- Each of a boat's two motor hatches needs a piece under the deck that stiffens the opening and gives the cover's screws something to hold in.
- Datum: middle of the hatch opening, on the underside of the 6 mm plywood deck.
- Opening: 98 mm across, 116 mm along, corner radius 8 mm. A motor must pass it, so nothing may narrow it.
- Eight M4 screw-in inserts, 10 mm long, come from above through 6 mm holes in the deck: at the corners of a rectangle 122 mm across and 140 mm along, and midway along its sides.
- Room below: foam begins 10 mm under the deck. Hull walls stand 70 mm to each side of the datum, a bulkhead 89 mm ahead, with bolt ends that reach to 80 mm from the datum just under the deck, and foam 80 mm behind.
- Loads: the squeeze of a foam gasket, and now and then a hand leaning on the cover.
- Damp air below, splash above; the screw holes must not leak into the hull.
- 20 a year.

The inserts settle the thickness. They need a hole 13 mm deep, and the deck gives only 6 mm of it. The other 7 mm go into this frame, which I make 9 mm thick: 2 mm of wood stays under each hole, so water that creeps down a screw stops there. The foam leaves 10 mm, so it fits.

I rout the frame from plywood. It glues to the deck as like to like, and the coarse insert threads bite well in it.

The inside follows the deck's opening exactly, 98 × 116 mm with 8 mm corners. The frame is 20 mm wide all round, which makes the outside 138 × 156 mm, 1 mm clear of each hull wall. The hole centres lie 8 mm from the outer edge, leaving 5 mm of wood beside each hole.

CAD program (CadQuery, mm):

```python
"""Coaming. It lies under the deck, stiffens the opening and takes the inserts in blind holes.
The origin is the middle of its front edge, on its underside; y runs aft and z up, so the brief's datum is at (0, 78, 9)."""

import cadquery as cq

INSERT_HOLE = 6
INSERT_DEPTH = 13


def cover_screws(width, length, inset):
    """At the corners of a frame and in the middle of each side."""
    return [(s * (width / 2 - inset), length / 2 + t * (length / 2 - inset)) for s in (-1, 0, 1) for t in (-1, 0, 1) if s or t]


DECK_T = 6
HATCH_W = 138
HATCH_L = 156
COVER_R = 4
COAMING_W = 20
COAMING_T = 9
HATCH_SCREWS = cover_screws(HATCH_W, HATCH_L, 8)
OPENING_R = 8

opening = (
    cq.Workplane("XY", origin=(0, HATCH_L / 2, 0))
    .rect(HATCH_W - 2 * COAMING_W, HATCH_L - 2 * COAMING_W)
    .extrude(COAMING_T)
    .edges("|Z")
    .fillet(OPENING_R)
)

coaming = (
    cq.Workplane("XY", origin=(0, HATCH_L / 2, 0))
    .rect(HATCH_W, HATCH_L)
    .extrude(COAMING_T)
    .edges("|Z")
    .fillet(COVER_R)
    .cut(opening)
    .copyWorkplane(cq.Workplane("XY", origin=(0, 0, COAMING_T)))
    .pushPoints(HATCH_SCREWS)
    .hole(INSERT_HOLE, INSERT_DEPTH - DECK_T)
)

result = coaming
```
